Quiet running matters most for this gear, one of three in the fast first stage of a mower's wheel gearbox. That makes 90,000 a year.

It turns on a ground steel pin of 4 mm, 8.8 mm from the gearbox's axis. Outside it meshes with a fixed steel ring of 51 teeth; inside, with a steel pinion of 12 teeth, shifted outward by 0.55 module and 8.2 mm over its tips. Module is 0.55, pressure angle 20 degrees. From the carrier's plate as datum, the pinion's teeth start at 1.1 mm and a loose steel disc closes the space at 7.3 mm.

The gear spins at about 1,800 rpm on its pin, both ways. At peak the pin takes 11 N, half from each mesh. Grease is put in once, for life. The gearbox works between -15 and 80 °C.

Ring and pin position leave one tooth count: 51 - 2 x 8.8 / 0.55 = 19. The pinion's shift makes up the rest of the centre distance.

The load is light. Each mesh carries about 5.5 N, and on the 6 mm shared with the pinion the root stress is 5.5 / (6 x 0.55 x 0.31) = 5 MPa. Acetal bears that easily, runs quietly against steel and slides well on a ground pin with little grease. It is injection-moulded with its teeth, which is cheap at this number.

The gear is 7 mm wide and has 0.3 mm of end play. Plastic grows more with heat than the steel round it, so the teeth are thinned by 0.07 mm each. The bore widens with heat and closes in the cold, by 0.014 mm against the pin at -15 °C; it is 4.1 mm, 0.1 mm over the pin, and stays free.

The roots have fillets of 0.165 mm. Tooth ends and bore are chamfered alike on both sides, so the gear finds its mesh either way up.

CAD program (build123d, mm):

```python
"""First planet. z = 0 is its end face toward the carrier's plate, nominally 0.1 mm off the plate."""

import math
from build123d import *

BORE_CHAMFER = 0.3
MODULE, PRESSURE_ANGLE = 0.55, 20
FIRST_PLANET_TEETH = 19
FIRST_FACE = 7
PLASTIC_BACKLASH = 0.07
ROOT_FILLET = 0.3 * MODULE
TOOTH_LEAD_W, TOOTH_LEAD_H, TOOTH_LAND = 0.6, 0.35, 0.15  # the chamfer on the teeth's ends, and the flat in which it ends
PLASTIC_PLANET_BORE = 4.1


def polar(radius, angle):
    return radius * math.cos(math.radians(angle)), radius * math.sin(math.radians(angle))


def slope(angle):
    return math.tan(math.radians(angle))


def chamfered(profile):
    """The profile's corner points, with each chamfer worked out."""
    points = []
    for k, (r, z, *size) in enumerate(profile):
        if not size:
            points.append((r, z))
            continue
        for other in (profile[k - 1], profile[(k + 1) % len(profile)]):
            share = size[0] / math.dist((r, z), other[:2])
            points.append((r + (other[0] - r) * share, z + (other[1] - z) * share))
    return points


def half_section(profile):
    """A turned profile as a sketch in the XZ plane."""
    with BuildSketch(Plane.XZ) as section:
        with BuildLine():
            Polyline(chamfered(profile), close=True)
        make_face()
    return section.sketch


def tooth_points(teeth, tip_r, root_r, thinning, shift=0):
    """One flank from root to tip as (radius, half angle): the root, then start, middle and end of the involute."""
    pitch_r = MODULE * teeth / 2
    base_r = pitch_r * math.cos(math.radians(PRESSURE_ANGLE))
    involute = lambda r: math.tan(roll := math.acos(min(base_r / r, 1))) - roll
    thickness = MODULE * (math.pi / 2 + 2 * shift * slope(PRESSURE_ANGLE)) - thinning
    start = max(base_r, root_r)
    return [(r, math.degrees(thickness / 2 / pitch_r + involute(pitch_r) - involute(r))) for r in (root_r, start, (start + tip_r) / 2, tip_r)]


def gear(teeth, thinning, shift=0, tip_r=None, root_r=None, turn=0, root_fillet=ROOT_FILLET):
    """A spur gear's outline, with a tooth at the angle turn."""
    tip_r, root_r = tip_r or tip_radius(teeth), root_r or MODULE * (teeth / 2 - 1.25 + shift)
    root, *flank = tooth_points(teeth, tip_r, root_r, thinning, shift)
    pitch = 360 / teeth
    with BuildSketch() as outline:
        with BuildLine():
            for middle in (turn + k * pitch for k in range(teeth)):
                for side in (-1, 1):
                    ThreePointArc([polar(r, middle + side * a) for r, a in flank])
                    if flank[0][0] > root_r:
                        Line([polar(r, middle + side * a) for r, a in (root, flank[0])])
                ThreePointArc([polar(tip_r, middle + side * flank[-1][1]) for side in (-1, 0, 1)])
                ThreePointArc([polar(root_r, middle + a) for a in (root[1], pitch / 2, pitch - root[1])])
        make_face()
        if root_fillet:
            fillet([v for v in outline.vertices() if math.isclose(math.hypot(v.X, v.Y), root_r)], root_fillet)
    return outline.sketch


def tooth_lead(tip_r, z, inward):
    """The half section that chamfers the teeth at the end face z; inward is +1 if the gear lies above that face."""
    land, depth = tip_r - TOOTH_LAND, z + inward * TOOTH_LEAD_H
    return half_section([(land - TOOTH_LEAD_W, z), (land, depth), (tip_r + 1, depth), (tip_r + 1, z)])


def tip_radius(teeth):
    return MODULE * (teeth / 2 + 1)


outline = gear(FIRST_PLANET_TEETH, PLASTIC_BACKLASH)
tip_r = tip_radius(FIRST_PLANET_TEETH)
face = FIRST_FACE
bore = PLASTIC_PLANET_BORE

with BuildPart() as wheel:
    extrude(outline, face, dir=(0, 0, 1))
    Hole(bore / 2)
    chamfer([e for e in wheel.edges().filter_by(GeomType.CIRCLE) if math.isclose(e.radius, bore / 2)], BORE_CHAMFER)
    for end, inward in ((0, 1), (face, -1)):
        revolve(tooth_lead(tip_r, end, inward), Axis.Z, mode=Mode.SUBTRACT)

result = wheel.part
```
